- Job: the middle wall of an upright post in the cage of an insect-sized flapping drone. It ties two flanges and two floor plates together.
- Datum: the centre of the post, where a driven bar passes through.
- Plates above and below: inner faces at ±3.05 mm, each 0.16 mm thick, with slots 0.20 × 0.45 mm centred 0.65 mm to front and rear.
- Flanges: inner faces 0.824 mm to front and rear, each 0.16 mm thick, with slots 0.20 mm wide and 1.0 mm high at heights −2.2, 0 and 2.2 mm.
- The bar is 0.16 mm wide and 1.25 mm high. It slides ±0.4 mm along its length and may sway 0.2 mm. It must never touch.
- Load: 0.44 N square to the wall at mid-height, at up to 475 Hz, entering through the front flange.
- The whole craft may weigh 0.2 g.
- 80 a year.

Four neighbours have slots waiting, so the web is a flat plate with tabs on all four edges, laser-cut from 0.16 mm carbon-epoxy. That thickness leaves 0.02 mm a side in a 0.20 mm slot for glue and cutting error. Three tabs 0.9 mm high enter each flange, and two pegs 0.35 mm wide enter each plate. All end flush with the far faces, so each joint uses the full 0.16 mm depth.

The bar gets a window of 0.76 × 1.85 mm, which is 0.3 mm of air all round against 0.2 mm of sway. Its corners have a 0.3 mm radius. That leaves 0.44 mm of wall on each side.

With so little mass allowed, I remove what the post can spare: an oval hole of 0.9 × 1.4 mm above the window and another below. The walls round them stay at 0.35 mm or more, over twice the sheet's thickness, so the web still ties the two flanges together.

The part in CadQuery (millimetres):

```python
"""Post web. Web of an I-section post. The connector passes through its middle window without touching: the flexures carry it.

Drawn lying flat: X runs from front to rear and Y up the post, though the names call these Y and Z. The origin is the window's centre, on one face of the sheet."""

import cadquery as cq

PLATE_T = 0.16  # cage, stand, caps and connectors
GLUE = 0.01  # a ply of sheet adhesive, and the least bond line beside a tab
LINK_T, GROUND_FILM_T, INPUT_FILM_T = 0.09 + GLUE, 0.038, 0.05  # the input film is the thicker, since it alone keeps the coupler from folding under the thrust
GROUND_T, INPUT_T = 2 * LINK_T + GROUND_FILM_T, 2 * LINK_T + INPUT_FILM_T  # the linkage's two laminates
POST_H = 6.1
WEB_TAB_Z, WEB_TAB_H = (-2.2, 0, 2.2), 0.9
WEB_PEG_W = 0.35
WEB_CLEAR = 0.3  # air all round the connector, which sways in the beat
WEB_HOLE_W, WEB_HOLE_H, WEB_HOLE_Z = 0.9, 1.4, 2  # oval lightening holes
LINK_H, CRANK = 1.25, 0.5
INPUT_Y = -(PLATE_T + INPUT_T) / 2  # middle of each film
GROUND_Y = INPUT_Y - CRANK
POST_Y = GROUND_T / 2 - GROUND_Y  # the flanges' inner faces
WEB_PEG_Y = POST_Y - WEB_PEG_W / 2

window = (
    cq.Workplane("XY")
    .box(PLATE_T + 2 * WEB_CLEAR, LINK_H + 2 * WEB_CLEAR, PLATE_T, centered=(True, True, False))
    .edges("|Z")
    .fillet(WEB_CLEAR)
)

web = (
    cq.Workplane("XY")
    .rect(2 * POST_Y, POST_H)
    .extrude(PLATE_T)
    .pushPoints([(0, z) for z in WEB_TAB_Z])
    .rect(2 * (POST_Y + PLATE_T), WEB_TAB_H)
    .extrude(PLATE_T)
    .pushPoints([(-WEB_PEG_Y, 0), (WEB_PEG_Y, 0)])
    .rect(WEB_PEG_W, POST_H + 2 * PLATE_T)
    .extrude(PLATE_T)
    .cut(window)
    .pushPoints([(0, -WEB_HOLE_Z), (0, WEB_HOLE_Z)])
    .slot2D(WEB_HOLE_H, WEB_HOLE_W, 90)
    .cutThruAll()
)

result = web
```
